Design the last gear before a robot's corner wheel: 44 teeth, module 0.5, 80,000 a year.

The difficulty is its angle. The wheel's shaft is splayed 15 degrees from the axis of the 18-tooth straight pinion that drives it. Both axes lie level; going outward, they spread apart. At the middle of your teeth (z = 0, z outward along your shaft) your centre is 15.1 mm from the pinion's axis.

The shaft is 3 mm steel, knurled under your gear, which must drive it. Two posts hold you endwise: one has a flat face at z = -4.95, the other a collar, 6 across, at z = 1.15. Behind that collar the post's flat back stands at z = 1.75. Keep 0.15 mm of play at each side. With the motor stalled, up to 65 mN m goes through you at this wheel.

A plain spur gear would touch the pinion only at the corners of its teeth. Here the teeth taper by the 15 degrees of the splay, wider toward the outside where the axes spread, so that they lie along the pinion's. Over a 2 mm face the radius grows by about 0.5 mm. The taper also suits the mould, which parts at the large end and needs no slide.

Acetal carries the load easily: 65 / 11 = 5.9 N at the teeth. A hub 5.2 mm across runs inward to z = -4.8, where it meets the inner post and gives the press fit length. The bore is 0.08 mm under the shaft's size, and the knurl takes the torque.

The outer face is flat at z = 1 and runs on the collar. The gate is on this face 4.5 mm from the axis, outside the collar, with at least 0.6 mm of room to the post for its mark.

The model, in FreeCAD:

```python
"""Orange gear. Its teeth taper by the splay, so that they lie along the blue pinion's."""

import math
import FreeCAD as App
import Part
from FreeCAD import Vector

SPLAY = 15  # the end shafts point this far forward and back
MODULE, PRESSURE_ANGLE, THINNING = 0.5, 20, 0.06
WHEEL_TEETH = 44
OUTPUT_FACE = 2
HUB_D = 5.2
ORANGE_IN, ORANGE_OUT = 4.8, OUTPUT_FACE / 2  # hub end and outer face, from the middle of the teeth
SHAFT_D = 3
PRESS = 0.08
LEAD_IN = 0.3
DRAFT = 1


def polar(radius, degrees):
    return radius * math.cos(math.radians(degrees)), radius * math.sin(math.radians(degrees))


def teeth(count, z, shift=0.0, turn=0.0, addendum=1.0):
    """The section at height z of an involute gear with a tooth on the x axis, turned by so many pitches."""
    angle = math.radians(PRESSURE_ANGLE)
    pitch_r = MODULE * count / 2
    base, root, tip = pitch_r * math.cos(angle), pitch_r + MODULE * (shift - 1.25), pitch_r + MODULE * (shift + addendum)
    thick = MODULE * (math.pi / 2 + 2 * shift * math.tan(angle)) - THINNING

    def half(r):
        roll = math.acos(min(base / r, 1))
        return math.degrees(thick / (2 * pitch_r) + math.tan(angle) - angle - math.tan(roll) + roll)

    start = max(base, root + MODULE / 4)
    flank = [(r, half(r)) for r in (start, (start + tip) / 2, tip)]
    foot = half(start) * (0.95 if count < 12 else 1.05)
    edges = []
    for k in range(count):
        middle = (k + turn) * 360 / count
        rising = [Vector(*polar(r, middle - a), z) for r, a in flank]
        falling = [Vector(*polar(r, middle + a), z) for r, a in reversed(flank)]
        first, last, following = [Vector(*polar(root, middle + a), z) for a in (-foot, foot, 360 / count - foot)]
        curves = [Part.LineSegment(first, rising[0]), Part.Arc(*rising), Part.LineSegment(rising[2], falling[0]),
                  Part.Arc(*falling), Part.LineSegment(falling[2], last), Part.LineSegment(last, following)]
        edges += [c.toShape() for c in curves]
    return Part.Wire(edges)


def bore(d, z0, z1, lead=LEAD_IN):
    """A hole along z with a lead-in at both mouths."""
    r = d / 2
    points = [(0, z0), (r + lead, z0), (r, z0 + lead), (r, z1 - lead), (r + lead, z1), (0, z1), (0, z0)]
    profile = Part.Face(Part.makePolygon([Vector(x, 0, z) for x, z in points]))
    return profile.revolve(Vector(0, 0, 0), Vector(0, 0, 1), 360)


shift = OUTPUT_FACE / 2 * math.tan(math.radians(SPLAY)) / MODULE
gear = Part.makeLoft([teeth(WHEEL_TEETH, way * OUTPUT_FACE / 2, way * shift) for way in (-1, 1)], True, True)
hub_end_r = HUB_D / 2 - ORANGE_IN * math.tan(math.radians(DRAFT / 2))
hub = Part.makeCone(HUB_D / 2, hub_end_r, ORANGE_IN, Vector(0, 0, 0), Vector(0, 0, -1))

result = gear.fuse(hub).cut(bore(SHAFT_D - PRESS, -ORANGE_IN, ORANGE_OUT, 0.25))
Part.show(result)
```
